The wheel of a slope mower hangs on one side of its leg, on a 30 mm axle that needs a bearing housing bolted to the leg's plate. Measured from the plate's face towards the wheel, the chain-side hub presses on one bearing's inner ring at 0 mm, the wheel hub, whose 46 mm boss reaches into the housing, on the other's at 66 mm, a rubber seal runs on the housing's end at 71 mm on a 56 mm circle, and the tyre's middle lies at 96 mm; the bearings are 6006 (30 x 55 x 13), and the plate has four slots for M8 bolts on a 72 mm circle. Inside the rim there is room for 172 mm diameter. The tyre, 203 mm in radius, takes 1.3 kN upright and 1.1 kN sideways at the ground, in mud and water.

Sideways load at the tyre twists the axle with 1.1 kN × 203 mm = 223 Nm, so the bearings should stand as far apart as the hubs allow. Placed at the two ends, their middles are 53 mm apart, and the twist loads each with 4.2 kN. The upright load adds 1.3 kN × 89.5 / 53 = 2.2 kN to the one nearer the wheel.

The housing is turned from thick aluminium 6061-T6 tube, 88 mm across and 71 long. One bore of 54.98 mm holds both outer rings with a light press, and it runs out through the plate end, so both seats are cut in one pass and stay in line. At the wheel end a 5 mm lip, bored 50, stops the first bearing and gives the seal its running face.

Four M8 threads, 19 mm deep, enter from the plate side. The 88 mm outside leaves 4 mm of wall beyond them and about 4.5 mm towards the bore. The rim would allow far more, but it would only add weight.

The model, in OpenSCAD:

```openscad
// Axle housing.
//
// The origin is on the axle at the tyre's middle; z runs towards the leg's plate, whose face is at 96.

$fn = 96;
eps = 0.01;

PITCH = 1.25;  // M8 coarse thread

CASE_Y = 96;
TIGHT_SEAT = 55 / 2 - 0.01;  // radius of the N7 seat of the 6006's outer ring
AXLE_SEAT = 30;
AXLE_PCD = 72;

bottom = AXLE_SEAT - 5;
r_inside = 25;
r_outside = 44;
edge = 0.8;  // lead-in chamfer on each outside corner

hole_d = 8;
hole_depth = 19;

// A half section (radius, height), counter-clockwise, with a lead-in chamfer on each outside corner.
module half_section() {
    polygon([
        [r_inside + edge, bottom],
        [r_outside - edge, bottom],
        [r_outside, bottom + edge],
        [r_outside, CASE_Y - edge],
        [r_outside - edge, CASE_Y],
        [TIGHT_SEAT + edge, CASE_Y],
        [TIGHT_SEAT, CASE_Y - edge],
        [TIGHT_SEAT, AXLE_SEAT],
        [r_inside + edge, AXLE_SEAT],
        [r_inside, AXLE_SEAT - edge],
        [r_inside, bottom + edge]
    ]);
}

// Threads are plain; a blind one has three pitches of core hole and the drill's point below it.
module tapped(d, deep) {
    r = d / 2;
    core = r - PITCH / 2;
    floor_z = deep + 3 * PITCH;
    rotate_extrude()
        polygon([
            [0, eps],
            [0, -floor_z - core / tan(59)],
            [core, -floor_z],
            [core, -deep],
            [r, -deep],
            [r, eps]
        ]);
}

difference() {
    rotate_extrude($fn = 192) half_section();

    for (angle = [45 : 90 : 315])
        rotate([0, 0, angle])
            translate([AXLE_PCD / 2, 0, CASE_Y])
                tapped(hole_d, hole_depth);
}
```
